A beam anchors a withdrawable circuit breaker in its cubicle while a central 20 mm screw racks the truck inward; leaning on the crank puts an estimated 6.7 kN along it. Measured from the screw's axis, 8 × 24 mm tongues slide 20 mm inside the beam and reach out to slots 685 overall, each with a 5 mm plate on its back; their 10 mm handle legs stand at ±180 and ±272, with screw heads of up to 11.2 mm behind, where 13 mm bushes at ±213 and 15 mm stud heads at ±84 also enter. A 5 mm steel apron, 306 wide, with a flange along its foot that reaches 34 out from the beam's face, shares the bending in front and has M6 screws at ±26, M5 at −129 and ±58, and a 20 × 7 opening at +137, while M3 screws at ±129, ±213 and ±314 hold guides from below; rails lie 22 below, condensation occurs, and 1,500 a year are needed.

The beam must take 6.7 kN at its middle and house sliding tongues, so it is box tube, 40 × 25 × 3 in S355, sawn to 652, milled, drilled and, once the apron is welded on, zinc plated. Its 19 mm inside takes a centred 8 mm tongue with the 5 mm plate behind it, 0.5 clear of the wall. At 40 high it passes 2 over the rails.

On a 652 span the bending moment is 6,700 × 652 / 4 = 1.1 kN m. The plain tube's section modulus is about 2,400 mm³, which gives some 450 MPa before any hole is counted. That is above the 355 MPa yield, so the tube relies on the apron welded to its face.

The handle slots are 30 × 11: a 10 mm leg moves 20, and the slot's ends stop it. Holes of 13.5 in the back admit screw heads and bushes, and holes of 16 the studs. The M3 holes are countersunk, so that no head hangs down towards the rails.

The model, in CadQuery:

```python
"""Beam. Its axis is at z = 0, its face at y = 0."""

import cadquery as cq

SIDES = (-1, 1)
CLEAR = {3: 3.4, 4: 4.5, 5: 5.5, 6: 6.6, 8: 9, 10: 11, 12: 13.5, 16: 17.5}
COUNTERSUNK = {3: 6.72, 5: 11.2}  # ISO 10642: across the head
EDGE_BREAK = 0.3  # on pieces too large to tumble
BEAM_W, BEAM_D, BEAM_H, BEAM_WALL, BEAM_R = 652, 25, 40, 3, 4.5  # with its welded apron it bears the 6.7 kN of 25 N m on the crank
TONGUE_STROKE = 20
HANDLE_XS = (180, 272)
HANDLE_D = 10
HANDLE_SLOT, HANDLE_SLOT_XS = (TONGUE_STROKE + HANDLE_D, HANDLE_D + 1), [s * (x - TONGUE_STROKE / 2) for s in SIDES for x in HANDLE_XS]
GUIDE_XS = (213, 314)
SEAT_X = 129
BLOCK_SCREW_X = 58
APRON_SCREW_XS = (-SEAT_X, -BLOCK_SCREW_X, BLOCK_SCREW_X)
GUIDE_SCREW_XS = [s * x for s in SIDES for x in (SEAT_X, *GUIDE_XS)]
APRON_SLOT_X, APRON_SLOT = 137, (20, 7)
SOCKET_SCREW_X = 26
SCREW_D = 20
TRAY_STUD_X = 84
TRAY_STUD_HOLE = 16


def on_axis(xs):
    """Points at these x on the beam's axis."""
    return [(x, 0) for x in xs]


bore = (
    cq.Workplane("XY", origin=(0, BEAM_D / 2, 0))
    .box(BEAM_W, BEAM_D - 2 * BEAM_WALL, BEAM_H - 2 * BEAM_WALL)
    .edges("|X")
    .fillet(BEAM_R - BEAM_WALL)
)
beam = (
    cq.Workplane("XY", origin=(0, BEAM_D / 2, 0))
    .box(BEAM_W, BEAM_D, BEAM_H)
    .edges("|X")
    .fillet(BEAM_R)
    .cut(bore)
    .faces("|X")
    .edges()
    .chamfer(EDGE_BREAK)
)

front_holes = (
    cq.Workplane("XZ", origin=(0, BEAM_WALL, 0))
    .pushPoints(on_axis(HANDLE_SLOT_XS))
    .slot2D(*HANDLE_SLOT)
    .pushPoints([(0, 0)])
    .circle((SCREW_D + 1) / 2)
    .pushPoints(on_axis(s * SOCKET_SCREW_X for s in SIDES))
    .circle(CLEAR[6] / 2)
    .pushPoints(on_axis(APRON_SCREW_XS))
    .circle(CLEAR[5] / 2)
    .pushPoints([(APRON_SLOT_X, 0)])
    .slot2D(*APRON_SLOT)
    .extrude(BEAM_WALL)
)
back_holes = (
    cq.Workplane("XZ", origin=(0, BEAM_D, 0))
    .circle((SCREW_D + 1) / 2)
    .pushPoints(on_axis(s * x for s in SIDES for x in HANDLE_XS + GUIDE_XS[:1]))
    .circle(CLEAR[12] / 2)
    .pushPoints(on_axis(s * TRAY_STUD_X for s in SIDES))
    .circle(TRAY_STUD_HOLE / 2)
    .extrude(BEAM_WALL)
)

result = (
    beam.cut(front_holes)
    .cut(back_holes)
    .faces("<Z")
    .workplane(origin=(0, BEAM_D / 2, -BEAM_H / 2))
    .pushPoints(on_axis(GUIDE_SCREW_XS))
    .cskHole(CLEAR[3], COUNTERSUNK[3], 90, depth=BEAM_WALL)
)
```
